- Rear left leg of a walking plush toy; it also works the tail.
- Datum: hip axis. The leg turns on a 5.15 mm post there, under an 8 mm screw flange, 13 degrees aft and 12 fore at 1.4 Hz.
- Drive: a link's 5.15 mm pin, 14 mm below the hip.
- Tail drive: a 2.95 mm pin that stays 14 mm ahead of the hip and must travel about 6 mm up and down.
- Sole: seats 67.5 mm below the hip, held by a 2.6 mm tapping screw from below.
- Supports at the leg's inner face: a pad 12 mm above the hip and a shelf 17 to 21 mm below it, with lugs that end the swing.
- A foam ring, 22 mm bore, must grip the shank; it is centred on the leg and glued to it.
- Load: 30 N on the paw, 60 mm below the hip, sideways or fore and aft.
- 50,000 a year.

A sideways push decides the section. Pushed outward, the leg leans on the pad above the hip, so it runs on to 17 mm above the axis. The hip then bends with 30 × 60 = 1,800 N mm.

A flat plate would be weak just where the hole is. The shank is a channel: a plate 14 mm wide and 3 mm thick, with two 1.8 mm flanges that reach 9.5 mm from its middle plane. With the 5.4 mm hole taken out, the section modulus is about 82 mm³, which gives 22 MPa. ABS carries that. The flanges keep full depth to just above the hip and then taper as the bending falls. Their corners also press 0.7 mm into the centred foam. That alone would not hold it: the section is only 17.7 mm from corner to corner, so a free ring would be loose, and the glue has to keep it in place.

The tail's arm points forward. Its pin moves straight up and down while the arm swings, so the arm ends in a 3.2 mm slot instead of a hole.

A foot plate of 24 by 23 mm spreads the load on the sole, and a boss takes its screw. The leg is moulded with the parting in the plate's middle plane; a slide cores the screw hole.

The model, in FreeCAD:

```python
"""Rear leg left. It has the slotted arm that lifts the tail's drive pin.

The origin lies at the floor, 72 below the hip axis, in the plate's middle plane. X points aft, Y up and Z outward.
"""

import math
import FreeCAD as App
import Part
from FreeCAD import Vector

REAR_Y = 60
HIP = (REAR_Y, 72)
HIP_ARM = 14
DRAFT = 0.8
PIN_DRAFT = 0.6
PLAY = 0.2
PILOT_D = 2.1
POST_D = 5.2
LEG_THICK = 3
SHANK = 14
SHANK_RIB = (1.8, 9.5)
HORN = 17
FOOT_Z = (4.5, 7)
FOOT_Y = 12
FOOT_X = 11.5
DRIVE_PIN = 3


def step(at, way, length):
    return Vector(at[0] + length * math.cos(math.radians(way)), at[1] + length * math.sin(math.radians(way)), 0)


def belt_line(a, ra, b, rb):
    """What a line drawn tight round two circles encloses."""
    way = math.degrees(math.atan2(b[1] - a[1], b[0] - a[0]))
    lean = math.degrees(math.acos((ra - rb) / math.dist(a, b)))
    p, q, r, s = step(a, way + lean, ra), step(a, way - lean, ra), step(b, way - lean, rb), step(b, way + lean, rb)
    return Part.Face(Part.Wire([Part.Arc(p, step(a, way + 180, ra), q).toShape(), Part.LineSegment(q, r).toShape(),
                                Part.Arc(r, step(b, way, rb), s).toShape(), Part.LineSegment(s, p).toShape()]))


def slot(a, b, wide):
    return belt_line(a, wide / 2, b, wide / 2)


def rod(start, way, d, length):
    return Part.makeCylinder(d / 2, length, Vector(*start), Vector(*way))


def plate(face):
    """The outline at the leg's thickness, centred on the middle plane."""
    return face.translated(Vector(0, 0, -LEG_THICK / 2)).extrude(Vector(0, 0, LEG_THICK))


def slab(xs, ys, tip, draft):
    """A rectangle raised along Z from the middle plane to tip, narrowing by the draft."""
    (x0, x1), (y0, y1) = sorted(xs), sorted(ys)
    inset = tip * math.tan(math.radians(draft))
    wedge = Part.makeWedge(x0, 0, -y1, -y1 + inset, x0 + inset, x1, tip, -y0, -y0 - inset, x1 - inset)
    return wedge.rotated(Vector(0, 0, 0), Vector(1, 0, 0), 90)


def sole_pilot():
    return rod((0, FOOT_Z[0] - 1, 0), (0, 1, 0), PILOT_D, 7.8)


def leg_frame(pivot, top):
    """A channel that is deepest up to the pivot's height, with its foot and the boss for the sole's screw."""
    ankle, (rib_wide, rib_high), round_end = FOOT_Z[0] + 1, SHANK_RIB, top - SHANK / 2

    plan = Part.makeBox(2 * FOOT_Y, 10, 2 * FOOT_X, Vector(-FOOT_Y, 0, -FOOT_X))
    plan = plan.makeFillet(7, [e for e in plan.Edges if abs(e.Length - 10) < 1e-6])

    side = ((0, 0), (top, 0), (top, 1), (pivot, rib_high), (0, rib_high), (0, 0))
    side_view = Part.Face(Part.makePolygon([Vector(-SHANK, y, z) for y, z in side])).extrude(Vector(2 * SHANK, 0, 0))

    a, b = Vector(-SHANK / 2, round_end, 0), Vector(SHANK / 2, round_end, 0)
    c, d = Vector(SHANK / 2, ankle, 0), Vector(-SHANK / 2, ankle, 0)
    shank = plate(Part.Face(Part.Wire([Part.Arc(a, Vector(0, top, 0), b).toShape(), Part.LineSegment(b, c).toShape(),
                                       Part.LineSegment(c, d).toShape(), Part.LineSegment(d, a).toShape()])))

    ribs = [slab((s * SHANK / 2, s * (SHANK / 2 - rib_wide)), (ankle, round_end), rib_high, PIN_DRAFT).common(side_view)
            for s in (1, -1)]
    foot = slab((-FOOT_Y - 1, FOOT_Y + 1), FOOT_Z, FOOT_X + 0.5, DRAFT)
    feet = [foot.rotated(Vector(0, 0, 0), Vector(0, 1, 0), turn).common(plan) for turn in (0, 180)]
    post = rod((0, ankle, 0), (0, 1, 0), POST_D, 7)

    leg = shank.multiFuse(ribs + feet + [post]).removeSplitter()
    return leg.cut(sole_pilot())


def make_rear_leg_right():
    leg = leg_frame(HIP[1] + 2, HIP[1] + HORN)
    for y in (HIP[1], HIP[1] - HIP_ARM):
        leg = leg.cut(rod((0, y, -20), (0, 0, 1), POST_D + PLAY, 40))
    return leg


arm = plate(belt_line((0, HIP[1]), SHANK / 2 - 0.5, (-HIP_ARM - 1, HIP[1]), 3.8))
arm = arm.cut(plate(slot((0.4 - HIP_ARM, HIP[1]), (-HIP_ARM - 1, HIP[1]), DRIVE_PIN + PLAY)))
arm = arm.cut(Part.makeBox(SHANK * 1.5 - 1, HIP[1] + HORN, 2 * LEG_THICK, Vector(1 - SHANK / 2, 0, -LEG_THICK)))

result = make_rear_leg_right().fuse(arm).removeSplitter()
Part.show(result)
```
